The syringe of a bench pump lies in this part, which sits on a plastic block 65 mm long, 46 deep and 10 high. Sizes are from the block's top front edge, taken as sharp; a 1 mm chamfer there makes room for the inside of a bend. Barrels of 16 to 32 mm must all centre over a line 23 mm behind it. The barrel's flange pushes on the right end with up to 70 N, toward the left. Two M3 thumbscrews with 10 mm heads enter the block's front 4.5 mm down, 37.5 apart, and the part must be able to shift 12 mm along the block when they are loosened. At mid-length, 49.5 mm back, it carries a threaded clamp post with a 6 mm spigot, which pulls up with 20 N. It is wiped with ethanol and comes off for cleaning. The yearly number is 300.

One piece of 1 mm 304 sheet, laser cut, folded and polished, gives floor, end walls and front apron. The floor is 62 long and reaches 54.5 back, past the block, to carry the clamp post in a 6.1 mm hole.

Each end wall is 12 high with a V notch 38 wide at the top, its point 2 mm above the underside. The V centres any barrel from 16 to 32 mm on the same line. The right wall stops the flange: 70 N at 11 mm above the floor bends the fold with 770 / 8.9 = 86 MPa, well under the yield of 304.

The apron hangs 9 mm down the block's front. Its two windows are 15.5 long, so a 3 mm screw leaves 12.5 mm of shift, and at one end of it the windows' edges take the thrust. They run right through the bend, because a hole that ends near a fold would be pulled out of shape.

The part in CadQuery (millimetres):

```python
"""Tray. From the top front edge of the holder, which is the plastic block, with x from the tray's mid-length. The V notches take ISO 7886-1 barrels of 16 to 32 mm; the right wall stops the flange."""

import cadquery as cq

AXIS_Y = 80  # the syringe's centre line, from the pump's front
SHEET, CORNER_R = 1, 1.5  # the sheet's thickness, and the radius of its free corners
HOLDER_W = 46
TRAY_X = 67.5
TRAY_Y = AXIS_Y - HOLDER_W / 2
TRAY_L, TRAY_W, END_WALL_H, APRON_H, NOTCH_W, NOTCH_Z = 62, 54.5, 12, 9, 38, 2
THUMB_X = (55.5, 93)
WINDOW_L = 15.5
WINDOW_DEEP = 6.2
SPIGOT_D = 6
SPIGOT_PLAY = 0.5
BOSS_HOLE = 6.1
BOSS_Y = TRAY_Y + HOLDER_W + SPIGOT_PLAY + SPIGOT_D / 2

WINDOWS_X = [x - TRAY_X + 1.5 - WINDOW_L / 2 for x in THUMB_X]  # the thumbscrews hold by friction, and as drawn by the windows' ends too

half, notch_y = TRAY_L / 2, AXIS_Y - TRAY_Y
tray = (
    cq.Workplane("XZ", origin=(0, SHEET, 0))
    .moveTo(-half, END_WALL_H)
    .lineTo(-half, 2 * SHEET)
    .tangentArcPoint((-half + 2 * SHEET, 0), relative=False)
    .lineTo(half - 2 * SHEET, 0)
    .tangentArcPoint((half, 2 * SHEET), relative=False)
    .lineTo(half, END_WALL_H)
    .lineTo(half - SHEET, END_WALL_H)
    .lineTo(half - SHEET, 2 * SHEET)
    .tangentArcPoint((half - 2 * SHEET, SHEET), relative=False)
    .lineTo(-half + 2 * SHEET, SHEET)
    .tangentArcPoint((-half + SHEET, 2 * SHEET), relative=False)
    .lineTo(-half + SHEET, END_WALL_H)
    .close()
    .extrude(SHEET - TRAY_W)
    .edges("|X")
    .edges(">Z")
    .fillet(CORNER_R)
)

notch = (
    cq.Workplane("YZ", origin=(-half, 0, 0))
    .polyline([(notch_y - NOTCH_W / 2, END_WALL_H), (notch_y, NOTCH_Z), (notch_y + NOTCH_W / 2, END_WALL_H)])
    .close()
    .extrude(TRAY_L)
    .edges("|X")
    .edges("<Z")
    .fillet(SHEET)
)
tray = tray.cut(notch)

apron = (
    cq.Workplane("YZ", origin=(-half + 2 * SHEET, 0, 0))
    .moveTo(2 * SHEET, SHEET)
    .lineTo(SHEET, SHEET)
    .tangentArcPoint((-SHEET, -SHEET), relative=False)
    .lineTo(-SHEET, -APRON_H)
    .lineTo(0, -APRON_H)
    .lineTo(0, -SHEET)
    .tangentArcPoint((SHEET, 0), relative=False)
    .lineTo(2 * SHEET, 0)
    .close()
    .extrude(TRAY_L - 4 * SHEET)
)
tray = tray.union(apron).edges("|Y").edges("<Z").fillet(CORNER_R)

windows = (
    cq.Workplane("XY")
    .pushPoints([(x, 0) for x in WINDOWS_X])
    .box(WINDOW_L, 2 * SHEET, 2 * WINDOW_DEEP)
)
boss_hole = cq.Workplane("XY").center(0, BOSS_Y - TRAY_Y).circle(BOSS_HOLE / 2).extrude(SHEET)

result = tray.cut(windows).cut(boss_hole)
```
